We need the rear panel of a TV cabinet. It closes the case and keeps it square when someone shoves the top sideways with 200 N.

The case is 1,518 x 404 mm inside, with a groove all round, 6.5 mm wide and 8 mm deep. The panel slides down the side grooves before the top goes on. Positions are from the middle of the case.

- A shelf 436 mm wide and 18 mm thick stands against the panel at mid-height. Mains plugs up to 45 mm thick must pass below it, and device plugs up to 15 mm thick above it.
- Two wall brackets, 20 mm wide, lie under the top at x = ±498.5 and slide out through the panel. Their wall screws sit 20 mm below the top's inner face and are driven from inside the case. Leads pass there too.

Quantity: 800 a year.

A sheet glued into a groove on four sides braces the case in its own plane, so 6 mm MDF, painted like the case, is ample for 200 N. The panel is 1,533 x 419 mm. It enters each groove by 7.5 mm and leaves 0.5 mm, so it slides down without binding.

The middle slot is 145 x 90 mm and sits low on purpose, from 61 mm below the centre to 29 mm above. With the shelf in front, 52 mm stays open below for mains plugs and 20 mm above for device plugs.

Each bracket gets a window 60 mm wide that reaches 80 mm below the top. That leaves room for a screwdriver and for leads. The windows run out over the panel's upper edge, because the brackets lie right against the top.

Corners have a 25 mm radius. The router clears the openings to chips, so no loose offcut can catch the cutter.

The part in CadQuery (millimetres):

```python
"""Back."""

import cadquery as cq

LENGTH = 1600
TUBE, LEG_PLAY = 20, 3                      # steel legs stand beyond the case's ends; a gap of 3 takes up their lean
CASE_W, CASE_H, BOARD = LENGTH - 2 * (TUBE + LEG_PLAY), 440, 18
INNER_W, INNER_H = CASE_W - 2 * BOARD, CASE_H - 2 * BOARD
BAY = 440                                   # the open bay
CLOSED_BAY = (INNER_W - BAY) / 2 - BOARD
CLOSED_BAY_X = (INNER_W - CLOSED_BAY) / 2
BACK_T = 6
GROOVE_DEEP = 8
BACK_PLAY = 0.5
BACK_W, BACK_H = (size + 2 * (GROOVE_DEEP - BACK_PLAY) for size in (INNER_W, INNER_H))
SLOT_W, SLOT_R, SLOT_TOP = 145, 25, 29      # cable slot; its top from the case's middle
SLOT_H = 90                                 # a mains plug passes under the shelf
WINDOW_W, WINDOW_H = 60, 80                 # in each closed bay, for the wall bracket and for leads
BOTH = (-1, 1)
OPENINGS = [((0, SLOT_TOP - SLOT_H / 2), SLOT_W, SLOT_H), *[((s * CLOSED_BAY_X, (INNER_H - WINDOW_H) / 2 + SLOT_R), WINDOW_W, WINDOW_H + 2 * SLOT_R) for s in BOTH]]

back = cq.Workplane("XY").rect(BACK_W, BACK_H).extrude(BACK_T)
for middle, width, height in OPENINGS:
    opening = (
        cq.Workplane("XY")
        .center(*middle)
        .rect(width, height)
        .extrude(BACK_T)
        .edges("|Z")
        .fillet(SLOT_R)
    )
    back = back.cut(opening)

result = back
```
